Inside a robot's upper arm, the cable trunk turns a corner over a ring of screw heads at each end. The cables twist and rub there on every move, so the heads need a smooth cover. One part should suit both ends: 600 a year.

Take the top of the central boss as datum. The boss is 28 mm across, with an M10 thread that opens into a grease space, and the cover's own screw must close it. At one end the heads reach 10 mm above the datum and out to a radius of 43; at the other, 8 mm and 39.5. The trunk's sleeve slopes down outward from its bend: 45 mm from the boss's axis it passes 13.2 mm above the datum at the first end, and 12.75 mm at the other. The cover goes in through a round opening of 92 mm. It carries only the touch of the cables.

The cover must fit between heads at 10 mm and cables at 12.75. I make it a mushroom: a 28 mm stem that stands on the boss, and a disc from 10.3 to 12.5 mm. That leaves 0.25 mm under the sleeve where it is lowest, and a touch there does no harm. The disc clears the taller heads by 0.3 mm, so if the trunk presses on its rim, it comes to rest on them instead of bending far. Over the lower heads it bends 2.3 mm first. Taken as a strip 25.5 mm long, from the stem to the heads' outer edge, it is then strained by 1.5 x 2.2 x 2.3 / 25.5² = 1.2%, which acetal bears. At 90 mm across it covers the outermost head and still passes the 92 mm opening.

Acetal is slippery against the sleeve and doesn't shed grit. The cap is turned from rod, which suits a plain round shape at 600 a year, and its outer edges are broken by 0.8 mm.

An M10 button-head screw holds it, and with sealant in the thread it also closes the grease space. The head sits in a 19 mm counterbore, 6.5 deep, and ends 1 mm under the surface, so no cable can catch on it.

CAD program (FreeCAD, mm):

```python
"""Hub cap."""

import FreeCAD as App
import Part
from FreeCAD import Vector

# steps (diameter, up to z)
start = 0
outside = [(28, 10.3), (90, 12.5)]
inside = [(10.5, 6), (19, 12.5)]
chamfer = 0.8

(hub_d, hub_end), (rim_d, top) = outside
(bore_d, bore_end), (recess_d, _) = inside
hub_r, rim_r, bore_r, recess_r = hub_d / 2, rim_d / 2, bore_d / 2, recess_d / 2

# The points (radius, z), with a chamfer on each outside edge
profile = [
    (hub_r - chamfer, start),
    (hub_r, start + chamfer),
    (hub_r, hub_end),
    (rim_r - chamfer, hub_end),
    (rim_r, hub_end + chamfer),
    (rim_r, top - chamfer),
    (rim_r - chamfer, top),
    (recess_r + chamfer, top),
    (recess_r, top - chamfer),
    (recess_r, bore_end),
    (bore_r + chamfer, bore_end),
    (bore_r, bore_end - chamfer),
    (bore_r, start + chamfer),
    (bore_r + chamfer, start),
]

# A turned blank along z
points = [Vector(r, 0, z) for r, z in profile]
face = Part.Face(Part.makePolygon(points + points[:1]))
result = face.revolve(Vector(0, 0, 0), Vector(0, 0, 1), 360)

Part.show(result)
```
